- Centres the undriven end of a sweeper's roller broom on its shaft, and keeps the broom from moving toward that end.
- Distances run outward from the end face of the broom's core.
- Core: 70 mm bore, 92 mm outside.
- Shaft: 20 mm stainless, running right through.
- Bearing: its inner ring, 29 mm outside, begins at 42 mm.
- Between core and bearing lie a hood wall from 7 to 13 mm, with a slot 38 mm wide at its narrow end, and a bearing plate from 33 to 41 mm, with a 30 mm hole.
- The broom weighs 3.2 kg, runs at 750 rpm and presses on the road with about 100 N. The other end drives it.
- A dealer changes worn brooms, so this part has to come off by hand after months in wet grit.
- 200 a year.

This end only centres and spaces, so it needs no key or pin. Acetal does not rust onto the shaft or into the core, which matters more here than strength. Half the 100 N on a 30 mm long spigot is a trivial pressure.

The spigot is 69.6 mm across, 0.4 mm under the core's bore, with a 2 mm chamfer to find its way in. A 96 mm flange, 5 mm thick, covers the core's end face and still stays 2 mm inside the hood wall.

From there a 28 mm neck runs out to 42 mm and butts against the bearing's inner ring. It turns with that ring, so nothing rubs. The neck passes the 30 mm hole with 1 mm all round.

The 20.1 mm bore slides on the shaft. At 200 a year the whole piece is turned from bar, with no mould to pay for.

The part in CadQuery (millimetres):

```python
"""Idler plug."""

import cadquery as cq

ROLLER_L = 490
CRADLE_Y = 274
CRADLE_T = 8
CRADLE_OUT = CRADLE_Y + CRADLE_T / 2

neck = CRADLE_OUT + CRADLE_T + 1 - ROLLER_L / 2

plug = cq.Workplane("XY", origin=(0, 0, -30)).circle(34.8).extrude(30).faces("<Z").edges().chamfer(2)
flange = cq.Workplane("XY").circle(48).extrude(5).faces(">Z").edges().chamfer(0.5)

part = (
    plug.union(flange)
    .union(cq.Workplane("XY").circle(14).extrude(neck))  # its neck bears on the bearing's inner ring
    .faces(">Z")
    .workplane()
    .hole(2 * 10.05)
    .faces(">Z")
    .edges()
    .chamfer(0.5)
    .faces("<Z")
    .edges(cq.selectors.RadiusNthSelector(0))
    .chamfer(0.5)
)

result = part
```
